A hollow crossbeam, 200 mm high with 8 mm walls and corners rounded to a 12 mm radius, needs a true mounting face near each end of its back. Positions are from mid-length and mid-height.

- A clamping bracket is held by four M16 bolts at 665.9 mm, at heights ±30 and ±70 mm. Each is tightened to 47 kN.
- A bearing block is held by two M8 screws at 616 mm, at heights ±52 mm.
- The face must be parallel to a guide on the beam's front, after the beam has been welded.
- The inboard edge of one of the two, at 590 mm, also stops a carriage.
- The beam ends at 699 mm.
- Test load: 15.5 kN to and from the beam, over a million times; 25 kN at stall.
- 20 a year.

The 8 mm wall alone gives an M16 bolt half a diameter of thread. With 8 mm of pad on top, the threads run through 16 mm, one full diameter, and 47 kN is safe.

Welding pulls the beam out of true, so the pad is laser-cut from 12 mm plate and milled to 8 mm on the finished beam, parallel to the guide. The holes are tapped afterwards, through pad and wall together.

It spans 590 to 690 mm and is 170 mm high. A fillet weld with 8 mm legs holds it above and below, and runs round the outer corners without a stop. Those corners are where fatigue cracks would begin. The weld sets the pad's size. A pad 180 mm high that ended at 692 mm would leave only 7 mm of beam at the outer end. Above and below, the beam's rounding would start 2 mm inside the pad's edge, which would cut the weld's throat from 5.7 to about 4 mm. At 170 mm high and ending at 690 mm, the pad leaves 9 mm at the end, a throat of about 5.3 mm above and below, and 7 mm of pad beyond the M16 threads. S355 matches the strength of the beam and welds well.

The part in build123d (millimetres):

```python
"""Beam pad.

x runs outboard from the inboard edge, which lies 590 mm from the beam's mid-length; y is measured from mid-height;
z = 0 lies on the beam's back.
"""

from dataclasses import dataclass
from functools import cache
from math import radians, tan
from build123d import *

Z = Vector(0, 0, 1)
SIDES = (-1, 1)
FRAME_X = 870
POST_BOX = (200, 200, 12.5)
SPAN = 2 * FRAME_X - POST_BOX[0]
SHOE_PLAY = 0.1
RAIL_T = 36
RAIL_PAD_T = 6
SOLE_X = SPAN / 2 - RAIL_PAD_T - RAIL_T - SHOE_PLAY
BEAM_PAD_X = (590, 690)  # leaves 9 mm of beam for the weld at the outer end
BEAM_PAD_W = 170  # starts the welds above and below on the flat, 3 mm short of the beam's rounding
BEAM_PAD_T = 8
FLANGE_BOLT_Z = 62
FLANGE_BOLT_X = (-70, -30, 30, 70)
BLOCK_X = 616
BLOCK_SCREW = 52
PITCH = {4: 0.7, 5: 0.8, 6: 1, 8: 1.25, 10: 1.5, 12: 1.75, 16: 2, 20: 2.5}
LEAD_IN, DRILL_POINT = 0.5, 140
RAMP_ANGLE = 20


@dataclass(frozen=True)
class Drilling:
    """A hole from `at` into the face that looks along `out`; kind is drill, tap, ream or bore. ramps: for seals, at the mouth and the far end."""
    at: Vector
    out: Vector
    kind: str
    d: float
    depth: float
    through: bool = False
    recess: tuple = (0, 0)
    fine: float = 0
    ramps: tuple = (0, 0)

    @property
    def pitch(self):
        return self.fine or PITCH[self.d]

    @property
    def drill_d(self):
        return round(self.d - self.pitch + 0.01, 1) if self.kind == "tap" else self.d - 0.2 * (self.kind == "ream")

    @property
    def drill_depth(self):
        return self.depth + (3 * self.pitch if self.kind == "tap" else 1 * (self.kind == "ream"))

    @property
    def seat(self):
        """Where a screw's head bears."""
        return Plane(self.at - self.out * self.recess[1], z_dir=self.out).location


def ramp_length(rise):
    return rise / tan(radians(RAMP_ANGLE))


def holes(kind, d, depth, out, level, spots, **more):
    """Equal holes in the face at `level` along `out`; spots give the two other coordinates, in the order x, y, z."""
    k = [abs(v) for v in out].index(1)
    return [Drilling(Vector(*p[:k], level, *p[k:]), out, kind, d, depth, **more) for p in spots]


BEAM_TAPS = {16: [(SOLE_X - FLANGE_BOLT_Z, y) for y in FLANGE_BOLT_X], 8: [(BLOCK_X, s * BLOCK_SCREW) for s in SIDES]}  # through pad and box
BEAM_PAD_HOLES = [h for d, spots in BEAM_TAPS.items() for h in holes("tap", d, BEAM_PAD_T, Z, BEAM_PAD_T, [(x - BEAM_PAD_X[0], y) for x, y in spots], through=True)]


def spin(points, mode=Mode.ADD, plane=Plane.XZ):
    """Revolves an outline of (radius, height) about the plane's upright axis."""
    with BuildSketch(plane) as section:
        Polygon(*points, align=None)
    revolve(section.sketch, Axis(plane.origin, plane.y_dir), mode=mode)


def hole_section(h):
    r, (recess_d, sunk), lead = h.d / 2, h.recess, LEAD_IN * (h.kind != "drill")
    (rise, run), (far_rise, far_run) = ((ramp, ramp_length(ramp)) if ramp else (lead, lead) for ramp in h.ramps)
    mouth = [(recess_d / 2, 0), (recess_d / 2, -sunk), (r, -sunk)] if sunk else [(r + rise, 0), (r, -run)] if lead else [(r, 0)]
    if h.through or h.kind == "bore":
        end = [(r, far_run - h.depth), (r + far_rise, -h.depth)] if h.through and h.kind == "bore" else [(r, -h.depth)]
        return (0, 0), *mouth, *end, (0, -h.depth)
    step = [(r, -h.depth), (h.drill_d / 2, -h.depth)] if lead else []
    return (0, 0), *mouth, *step, (h.drill_d / 2, -h.drill_depth), (0, -h.drill_depth - h.drill_d / 2 / tan(radians(DRILL_POINT / 2)))


@cache
def hole_room(section):
    with BuildPart() as room:
        spin(section)
    return room.part


def drill(table):
    if table:
        add([Plane(h.at, z_dir=h.out).location * hole_room(hole_section(h)) for h in table], mode=Mode.SUBTRACT)


def oblong(xs, ys, radius=0, bevel=0):
    """A rectangle between two x and two y; a single number is a width about 0."""
    (x0, x1), (y0, y1) = (v if isinstance(v, tuple) else (-v / 2, v / 2) for v in (xs, ys))
    with BuildSketch() as shape:
        Polygon((x0, y0), (x1, y0), (x1, y1), (x0, y1), align=None)
        if radius:
            fillet(shape.vertices(), radius)
        if bevel:
            chamfer(shape.vertices(), bevel)
    return shape.sketch


outline = oblong((0, BEAM_PAD_X[1] - BEAM_PAD_X[0]), BEAM_PAD_W)
thickness = BEAM_PAD_T
table = BEAM_PAD_HOLES

with BuildPart() as piece:
    extrude(outline, thickness, dir=Z)
    drill(table)

result = piece.part
```
